- Pivot for the upper eye of a shock absorber, which swings a few degrees beside an upright 3 mm plate.
- Datum: the middle of the eye, on the pivot's axis.
- Plate: its face is 14 mm away, with a 3.2 mm hole.
- Eye: has a plastic liner with a 5.1 mm bore, from 2.5 mm on the free side to 3.3 mm on the plate's side. The liner's flange is 9 mm across.
- An M3 screw runs through everything. Under its head lies a 9 mm washer.
- Tightening the screw must not pinch the eye.
- Load: 146 N square to the axis on landing.
- Wet and gritty. Each truck has four, so 80,000 a year.

The eye hangs 14 mm from the plate, so 146 N makes a moment of 2.04 N m there. The screw should only pull; the bush must take the bending by standing firmly on the plate.

Its plate end is therefore 8 mm across. Tipping about that edge, 4 mm from the axis, calls for 2.04 / 0.004 = 510 N in the screw. A plain 5 mm sleeve would call for about 820 N.

In the eye it steps down to a 5 mm journal, 6.1 mm long. The liner is 5.8 mm long, so washer and bush clamp on each other and leave the eye 0.3 mm of end play.

The bore is 3.1 mm, close on the screw. I choose 6061 aluminium: it is light, resists wet when anodised, and is turned, drilled and parted off from bar in one run.

The part in OpenSCAD (millimetres):

```openscad
// Shock bush.

$fn = 96;

TOWER_X = 1;
SHOCK_X = -13;

EYE_W = 5;
BUSH_START = -EYE_W / 2 - 0.2;  // heights are from the middle of the eye toward the plate
SHOCK_BUSH = [
    [1.55, BUSH_START],
    [2.5, BUSH_START],
    [2.5, 3.4],
    [4, 3.4],
    [4, TOWER_X - SHOCK_X],
    [1.55, TOWER_X - SHOCK_X]
];

rotate_extrude()
    polygon(SHOCK_BUSH);
```
